The extruder on a printing robot needs an outlet that lays a round strand of molten plastic, 8 mm across.

It screws into the lower end of a steel barrel, 40 across. Datum is the barrel's flat end face. The thread is M16 × 2 and 17 deep, and the bore behind it is full of melt at up to 220 °C and 10 MPa. The joint has to be tight without a separate seal.

A guard round the barrel ends 4 above the datum, and nothing stands below it. The outlet should reach at least 20 below the datum, so that it gets close to the part, and be slim at its tip to see the bead.

Operators change it hot, with an ordinary spanner. Each extruder has one, 1,000 a year over all integrators, who make them singly.

Heat has to reach the tip from the barrel, so the nozzle is brass, which conducts well and turns easily. C360 suits single pieces from a lathe.

An 8 mm bore runs straight through and sets the strand. A collar 24 across seats on the barrel's end face and seals metal to metal. The melt pushes on the 16 thread with 10·201 = 2.0 kN, which 10 mm of thread carries easily.

Above the collar a neck 13 across and 4 long lets the threading tool run out, so that the collar seats fully. The thread ends at 14 and stays clear of the bottom of the barrel's 17.

Below, 12 mm of collar carry two milled flats, 21 apart, for the spanner. From there a cone runs down to a tip 11 across, 24 below the barrel. The tip's flat rim is 1.5 wide round the bore.

CAD program (FreeCAD, mm):

```python
"""Nozzle."""

import FreeCAD as App
import Part
from FreeCAD import Vector

NOZZLE_THREAD = (16, 14)
CHAMFER = 1.5

# A turned piece: its profile of (radius, height)
profile = [
    (4, -24),
    (5.5, -24),
    (12, -12),
    (12, 0),
    (6.5, 0),
    (6.5, 4),
    (8, 4),
    (8, NOZZLE_THREAD[1] - CHAMFER),
    (8 - CHAMFER, NOZZLE_THREAD[1]),
    (4, NOZZLE_THREAD[1]),
]
points = [Vector(radius, 0, height) for radius, height in profile]
section = Part.Face(Part.makePolygon(points + [points[0]]))
part = section.revolve(Vector(0, 0, 0), Vector(0, 0, 1), 360)

# A flat on each side, from its floor outwards
length, width, height = 30, 20, 2
for side in (-1, 1):
    x = 10.5 if side > 0 else -10.5 - height
    pocket = Part.makeBox(height, length, width, Vector(x, -length / 2, -7 - width / 2))
    part = part.cut(pocket)

result = part
Part.show(result)
```
